- Joins the end of an arm tube to a bracket at its side, without play. The same part serves a bracket behind one tube and in front of another.
- Datum: tube axis, at the clamp's lower face.
- Tube: 12 mm outside, 10 inside, carbon fibre, with 2 mm cross holes front and back at z = 5.5. A 1.6 mm lead runs inside and must stay free.
- Bracket: its seat is a plane 10.5 from the axis. It has two M2 clearance holes 7 apart at z = 5.5, through 5 mm of metal, and two 2 mm pin holes 7 apart at z = 9.1.
- One bracket reaches over the tube's end and leaves 13 mm of height.
- Load: 5 N m in any direction. The angle and depth of the tube must not slip.
- 800 a year, four per product.

A clamp that relied on friction could slip and spoil the arm's calibration. Pins therefore carry the twist, the bore carries the bending, and the slit takes out the play.

It is milled from 6061-T6 and anodised: a collar 24 mm across with flats 21 mm apart, 11 mm high, bored 12.02. One 1 mm slit is closed by an M2 pinch screw beside the bore.

Two 2 mm spring pins go through the collar into the tube. They act 11 mm apart in its walls, so a 5 N m twist puts 455 N on each. At 6 mm long, they end 0.6 mm inside the tube and leave 8.8 mm between them for the lead.

Front and back flats both have two M2 threads and two pin holes, so one part serves either bracket. Those pins, 7 mm apart, take up to 714 N each.

The part in CadQuery (millimetres):

```python
"""Tube clamp. Held by a flat, above and below the elbow."""

import cadquery as cq

PITCH = {2: 0.4, 3: 0.5, 4: 0.7}
CLEAR = {2: 2.2, 3: 3.4, 4: 4.5}
COUNTERBORE = {2: 4.2, 3: 6.2, 4: 8}
LEAD_IN = 0.3
DOWEL_D, DOWEL_LENGTH, DOWEL_DEPTH = 2, 6, 3.2  # coiled spring pins ISO 8750: they locate tube, clamp and bracket without play and take the torque between them
FLAT_HOLE_PITCH = 7
FLAT_ENGAGED = 3  # of the screws that hold the clamp by a flat
DOWEL_ROW = 3.6  # from those screws to the two pins beside them
CLAMP_D = 24
CLAMP_FLATS = 21
CLAMP_H = 11
CLAMP_BORE = 12.02
CLAMP_SLIT = 1
PINCH_X, PINCH_SEAT = 8.3, 3.5
TUBE_PIN_R = 7.4  # to the middle of the two pins that set each tube end's depth and twist; the lead passes between them


def tap_depths(size, engaged):
    """How deep a blind hole is tapped and drilled."""
    run = 1.5 * PITCH[size] + 0.05
    return engaged + run, engaged + 2 * run


def holes(spots, d, depth):
    """Round holes that go depth into the front and back flats, placed from the middle of each flat."""
    back = (
        cq.Workplane("XZ", origin=(0, CLAMP_FLATS / 2, CLAMP_H / 2))
        .pushPoints(spots)
        .circle(d / 2)
        .extrude(depth)
    )
    return back.mirror("XZ", union=True)


def flatted(d, flats, height):
    """The clamp's outline: a circle with four flats."""
    return (
        cq.Workplane("XY")
        .circle(d / 2)
        .extrude(height)
        .intersect(cq.Workplane("XY").rect(flats, flats).extrude(height))
    )


CLAMP_FLAT_HOLES = [(-FLAT_HOLE_PITCH / 2, 0), (FLAT_HOLE_PITCH / 2, 0)]
CLAMP_DOWEL_HOLES = [(x, DOWEL_ROW) for x, _ in CLAMP_FLAT_HOLES]


def slit_collar():
    """The collar with its bore, slit and pinch screw."""
    collar = (
        flatted(CLAMP_D, CLAMP_FLATS, CLAMP_H)
        .cut(cq.Workplane("XY").circle(CLAMP_BORE / 2).extrude(CLAMP_H))
        .edges(cq.selectors.RadiusNthSelector(0))
        .chamfer(LEAD_IN)
    )
    slit = cq.Workplane("XY").box(CLAMP_D, CLAMP_SLIT, CLAMP_H, centered=(False, True, False))
    pinch = cq.Workplane("XZ", origin=(PINCH_X, PINCH_SEAT, CLAMP_H / 2))
    # open seat for the pinch screw's head
    seat = pinch.center(4, 0).slot2D(8 + COUNTERBORE[2], COUNTERBORE[2]).extrude(-CLAMP_D / 2)
    pinch = cq.Workplane("XZ", origin=(PINCH_X, PINCH_SEAT, CLAMP_H / 2))
    clearance = pinch.circle(CLEAR[2] / 2).extrude(PINCH_SEAT)
    pinch = cq.Workplane("XZ", origin=(PINCH_X, PINCH_SEAT, CLAMP_H / 2))
    thread = pinch.circle(2 / 2).extrude(CLAMP_D)
    return collar.cut(slit).cut(seat).cut(clearance).cut(thread)


thread_depth, drill_depth = tap_depths(2, FLAT_ENGAGED)

clamp = (
    slit_collar()
    .cut(holes(CLAMP_FLAT_HOLES, 2, thread_depth))
    .cut(holes(CLAMP_FLAT_HOLES, 2 - PITCH[2], drill_depth))
    .cut(holes(CLAMP_DOWEL_HOLES, DOWEL_D, DOWEL_DEPTH))
    # For the pins of a tube end, from outside into the bore.
    .cut(holes([(0, 0)], DOWEL_D, CLAMP_FLATS / 2 - TUBE_PIN_R + DOWEL_LENGTH / 2))
)

result = clamp
```
